A robot's turret turns a little past 180° each way. A pin under it then meets this swinging stop on the base. Heights are from the stop's seat, lengths from its pivot.

- Pivot: a 40 mm pin in a pressed-in bush, 44 mm outside and 50 long. The pin's head is 50.5 up.
- The turret's axis is 372 mm away. The turret's pin, 34 mm thick, circles at 250 mm radius. It leaves the turret 73 mm up and ends 10 mm above the seat.
- The turret's skirt, 451 mm across, turns 41 mm up.
- At 18° of swing, a bought buffer (60 x 30 x 20 mm, one M6 screw) on the leading side meets a post 51 mm from the stop's middle line.
- At 21° the stop's own side lies on a wall 31 mm from that line.
- In a crash the pin bends, at 2.9 kN m where it leaves the turret. The stop must survive, with at most 70 kN on it.
- 300 a year, in a dusty factory.

The wall at 21° fixes the sides: parallel, 31 mm either side of the middle. I mill the stop from 55 mm S355 plate, faced on both sides to 50 mm, which fills the height under the pin's head with 0.5 mm of play. Plate rolled to 50 mm can come more than 1 mm too thick, and would jam there.

The nose reaches 142 mm from the pivot, to 230 mm from the turret's axis, so it spans the whole path of the turret's pin. From 92 mm outwards it is milled down to 32 mm. That leaves the pin 73 - 32 = 41 mm of free length to bend on, and holds its force to 2.9 kN m / 41 mm = 70 kN.

A straight nose would let the pin slide off once the stop has swung. So the nose narrows to a neck of about 30 mm and widens again to about 45 at the rounded tip. The flank of this hook leans about 26° to the middle line, which brings it nearly square to the pin's path at 21° of swing. An 18 mm radius eases the neck. I estimate 300 MPa there at 70 kN, close to yield, so it has to be tested.

Each side has an M6 thread, 14 deep, for its buffer.

The model, in FreeCAD:

```python
"""Stop dog."""

import math
import FreeCAD as App
import Part
from FreeCAD import Vector

LEAD_IN = 0.5
PITCH = {3: 0.5, 4: 0.7, 5: 0.8, 6: 1, 8: 1.25, 10: 1.5, 12: 1.75, 16: 2}
DRILL_POINT = 140


def tan(angle):
    return math.tan(math.radians(angle))


def both_sides(points):
    """An outline that is symmetric about its first axis, from its one half."""
    return [*points, *((x, -y, r) for x, y, r in reversed(points) if y)]


def prism(points, height):
    """The outline through corners (x, y, radius), drawn up from z = 0 by height."""
    corners = [Vector(x, y, 0) for x, y, radius in points]
    solid = Part.Face(Part.makePolygon([*corners, corners[0]])).extrude(Vector(0, 0, height))
    for x, y, radius in points:
        middle = Vector(x, y, height / 2)
        edges = [e for e in solid.Edges if e.CenterOfMass.distanceToPoint(middle) < 0.01]
        solid = solid.makeFillet(radius, edges)
    return solid


def tapped(point, inward, size, depth):
    """A tapped hole with its tapping drill, from a point on the face into the metal."""
    pitch = PITCH[size]
    core = round(size - pitch + 0.01, 1) / 2
    deep = depth + 2 * pitch
    return [Part.makeCylinder(size / 2, depth, point, inward),
            Part.makeCylinder(core, deep, point, inward),
            Part.makeCone(core, 0, core / tan(DRILL_POINT / 2), point + inward * deep, inward)]


DOG_HALF = 31
DOG_HEIGHT = 50
DOG_NOSE = (-92, 32)
DOG_BUSH_D = 44
DOG_BUFFER_AT = (-46, 35)


def dog_outline():
    return both_sides([(31, 14, 10), (15, DOG_HALF, 10), (-88, DOG_HALF, 10), (-115, 12, 18), (-142, 25, 4)])


blank = prism(dog_outline(), DOG_HEIGHT)

# nose
nose = Part.makeBox(80, 84, DOG_HEIGHT - DOG_NOSE[1] + 0.5, Vector(DOG_NOSE[0] - 80, -42, DOG_NOSE[1]))

# bush seat, with its lead-in
r = DOG_BUSH_D / 2
bush_seat = [Part.makeCylinder(r, DOG_HEIGHT + 2, Vector(0, 0, -1)),
             Part.makeCone(r, r + LEAD_IN, LEAD_IN, Vector(0, 0, DOG_HEIGHT - LEAD_IN))]

# near and far buffer threads
x, z = DOG_BUFFER_AT
near_buffer_thread = tapped(Vector(x, -DOG_HALF, z), Vector(0, 1, 0), 6, 14)
far_buffer_thread = tapped(Vector(x, DOG_HALF, z), Vector(0, -1, 0), 6, 14)

part = blank
for tool in [nose, *bush_seat, *near_buffer_thread, *far_buffer_thread]:
    part = part.cut(tool)

result = part.removeSplitter()
Part.show(result)
```
